Under the nose of a floor robot, this piece carries a trailing roller, 20 mm across and 16 mm wide, on a loose 3 by 26 mm steel axle, and swivels freely under 4.5 N. From the swivel axis at floor level, the axle lies 8 mm behind and 10 mm up; the chassis offers a round well of 19.5 mm radius with its roof at 31 mm, and above that a bore 15 mm long that narrows from 7.46 to 7.15 mm, with a 2.9 mm flange-head screw coming down from its top at 46 mm. Sills of 15 mm meet it from ahead, hair and grit collect round the roller, the owner must be able to take roller and axle out without tools, and 300,000 are made a year.

Acetal slides well on the chassis plastic and springs back, so one moulding serves as swivel stem, fork and axle clip. The stem tapers with the bore, with 0.16 to 0.18 mm of clearance. The load's offset of 8 mm makes 36 N mm, which the 15 mm guide takes with 2.4 N at each end. A small raised ring carries the thrust.

A skirt of 18.6 mm radius nearly fills the well against hair and keeps the axle from sliding out sideways. A window in its back lets the roller trail through. The front is cut at 38 degrees, so that a sill lifts it.

Each cheek has a sprung jaw that leaves 2.6 mm for the 3 mm axle. It gives way by 0.4 mm; at 1.75 mm thick and about 10 mm long it strains by roughly 1%, which acetal stands at every cleaning.

CAD program (OpenSCAD, mm):

```openscad
// Caster fork. About the swivel's axis. Roller and axle click out downward for cleaning, past a sprung jaw in each cheek.

$fn = 96;
eps = 0.01;

SIDES = [1, -1];  // left, right
PILOT = 2.3;

CASTER_ROOF = 31;
CASTER_TOP = 46;
CASTER_R = 10;
CASTER_WIDE = 16;
CASTER_TRAIL = 8;

CASTER_AXLE = 3;
FORK_CHEEK = 11;
JAW_TOP = 19;
FORK_FOOT = CASTER_R - 3;  // the skirt's foot
FORK_TOE = [CASTER_TRAIL - 7.6, 3];  // y and z where its sloping nose hands a sill on to the roller
FORK_SLOPE = 38;

top = CASTER_ROOF - 0.5;
foot = FORK_FOOT;
r = CASTER_AXLE / 2 + 0.05;
root = JAW_TOP - CASTER_R;

function polar(r, degrees, centre = [0, 0]) = centre + r * [cos(degrees), sin(degrees)];

// A rectangle at z0, drawn to z1; it narrows that way by its draft.
module prism(at, wide, long, z0, z1, draft) {
    h = abs(z1 - z0);
    inset = 2 * h * tan(draft);
    translate([at[0], at[1], z0])
        mirror([0, 0, z1 < z0 ? 1 : 0])
            linear_extrude(height = h, scale = [(wide - inset) / wide, (long - inset) / long])
                square([wide, long], center = true);
}

// A profile of y and z, drawn to both sides of the middle.
module across(half) {
    rotate([90, 0, 90])
        linear_extrude(height = 2 * half, center = true)
            children();
}

module at_axle() {
    translate([CASTER_TRAIL, CASTER_R]) children();
}

module skirt() {
    round_r = 2;
    lean = atan((18.6 - 18.2) / (top - foot));
    centre = [18.2 + round_r * tan(lean) - round_r / cos(lean), top - round_r];
    rotate_extrude()
        polygon(concat(
            [[16.6, foot], [18.6, foot]],
            [for (i = [0:24]) polar(round_r, lean + (90 - lean) * i / 24, centre)],
            [[4.6, top], [4.6, CASTER_ROOF], [3.65, CASTER_ROOF], [3.48, CASTER_TOP + 0.3],
             [0, CASTER_TOP + 0.3], [0, top - 2], [16.2, top - 2]]
        ));
}

module cheeks() {
    z0 = top - 1;
    h = z0 - FORK_TOE[1];
    intersection() {
        for (side = SIDES)
            prism([side * (CASTER_WIDE / 2 + 1.3), 0], 2.4, 40, z0, FORK_TOE[1], 0.6);
        translate([0, 0, FORK_TOE[1]])
            cylinder(h = h, r1 = 35 / 2 - h * tan(0.6), r2 = 35 / 2);
    }
}

module fork_nose() {
    across(40)
        polygon([FORK_TOE, polar(60, 180 - FORK_SLOPE, FORK_TOE), [-60, -20], [FORK_TOE[0], -20]]);
}

// Opens the back of the skirt for the trailing roller.
module roller_window() {
    y0 = CASTER_TRAIL + 5.2;
    prism([0, (y0 + 60) / 2], CASTER_WIDE + 2, 60 - y0, FORK_FOOT - eps, JAW_TOP, 3);
}

module heel() {
    across(12)
        polygon([[CASTER_TRAIL + 3, FORK_TOE[1]], [13, foot], [20, foot],
                 [20, FORK_TOE[1] - eps], [CASTER_TRAIL + 3, FORK_TOE[1] - eps]]);
}

module seat() {
    across(FORK_CHEEK)
        at_axle() {
            polygon([[-4.35, -8], [r + 0.15, -8], [r, 0], [-1.05, 0], [-1.05, -1.5],
                     [-2.1, -3.6], [-3.05, -3.6], [-3.2, root], [-4.1, root]]);
            circle(r);
        }
}

// Frees each jaw over its barb, and runs out through the skirt; too narrow for the axle to pass.
module barb_window() {
    across(20)
        at_axle()
            polygon([[-1.55, -0.7], [-1.05, -1.2], [-0.3, -1.2], [-0.45, root], [-1.45, root]]);
}

// Blind screw hole with a lead-in, d across at half depth.
module pilot(mouth, depth, d = PILOT) {
    lead = 0.4;
    taper = depth / 2 * tan(0.6);
    rotate_extrude()
        polygon([[0, mouth + eps], [d / 2 + 0.3, mouth + eps], [d / 2 + 0.3, mouth],
                 [d / 2 + taper, mouth - lead], [d / 2 - taper, mouth - depth], [0, mouth - depth]]);
}

// Round hole from below, d across at its floor.
module bore(d, floor_z, mouth, draft) {
    h = floor_z - mouth + eps;
    translate([0, 0, mouth - eps])
        cylinder(h = h, r1 = d / 2 + h * tan(draft), r2 = d / 2);
}

difference() {
    union() {
        skirt();
        cheeks();
    }
    fork_nose();
    roller_window();
    heel();
    seat();
    barb_window();
    pilot(CASTER_TOP + 0.3, 9);
    bore(2.8, CASTER_TOP - 10.5, top - 2, 0.6);
}
```
